Forty of these a year press on the rims of paper rolls, 890 to 1190 mm across and 85 mm wide, in a gripper with two opposed jaws. Each stands on a flat carriage. Measured back from the gripping face, the carriage has four 11 mm holes in a row 18 mm behind it, at 36 mm pitch, and two 8 mm dowels 72 mm apart, 40 mm behind it, that stand up 10 mm. A rubber pad of 136 x 62 x 3 mm covers the face. The roll's near side lies 6 mm above the carriage and its far side 91 mm, where there may be a floor. Rolls can sit up to 50 mm off-centre. The worst push is 3.6 kN.

An off-centre roll must still be pressed through its middle, so the face is flat and 140 mm wide, not a vee. It stands 68 mm high. That holds the pad and stops 23 mm short of the roll's far side, so the jaw never touches the floor under a roll that lies flat.

The push acts 37 mm up and tips the jaw about its heel. The foot is 65 mm long, which puts the heel 47 mm behind the screws: 3,560 x 37 / 47 = 2.8 kN, or 0.7 kN for each of four M10. The dowels take the sideways force.

Little bending is left near the top, so the back slopes down to a 12 mm tip, which saves weight. It's milled from 6061: sole, face and holes in one set-up, then the slope with the piece tilted.

The part in CadQuery (millimetres):

```python
"""Jaw."""

import math
import cadquery as cq

PITCH = 1.5
TAP_DRILL = 8.5
EDGE = 0.5  # lead-in chamfer
ROLL_D = 940
JAW_W, JAW_H, JAW_HEEL, JAW_TIP = 140, 68, 65, 12
JAW_SCREW_Z = 491
JAW_SCREW_PITCH = 36
JAW_DOWEL_Z = 513
DOWEL_D = 8
PAD_T = 3
JAW_Z = ROLL_D / 2 + PAD_T


def pilot_depth(depth):
    """A blind thread's tap drill goes three pitches deeper."""
    return depth + math.ceil(3 * PITCH)


JAW_SCREW_X = [(k - 1.5) * JAW_SCREW_PITCH for k in range(4)]
JAW_LAND = 3
JAW_HOLES = [(x, JAW_SCREW_Z - JAW_Z) for x in JAW_SCREW_X]
JAW_DOWEL_HOLES = [(x, JAW_DOWEL_Z - JAW_Z) for x in (-JAW_SCREW_PITCH, JAW_SCREW_PITCH)]


def make_jaw():
    slope = (
        cq.Workplane("YZ")
        .polyline([(JAW_HEEL, JAW_LAND), (JAW_HEEL, JAW_H), (JAW_TIP, JAW_H)])
        .close()
        .extrude(JAW_W, both=True)
    )
    threads = cq.Workplane("XY").pushPoints(JAW_HOLES).circle(10 / 2).extrude(19)
    pilots = cq.Workplane("XY").pushPoints(JAW_HOLES).circle(TAP_DRILL / 2).extrude(pilot_depth(19))
    # a slip fit: the dowels stay in the carriage
    dowels = cq.Workplane("XY").pushPoints(JAW_DOWEL_HOLES).circle((DOWEL_D + 0.05) / 2).extrude(13)
    return (
        cq.Workplane("XY")
        .box(JAW_W, JAW_HEEL, JAW_H, centered=(True, False, False))
        .edges("|Z")
        .fillet(2)
        .cut(slope)
        .cut(dowels)
        .faces("<Z")
        .edges(cq.selectors.RadiusNthSelector(1))
        .chamfer(EDGE)
        .cut(threads)
        .cut(pilots)
    )


result = make_jaw()
```
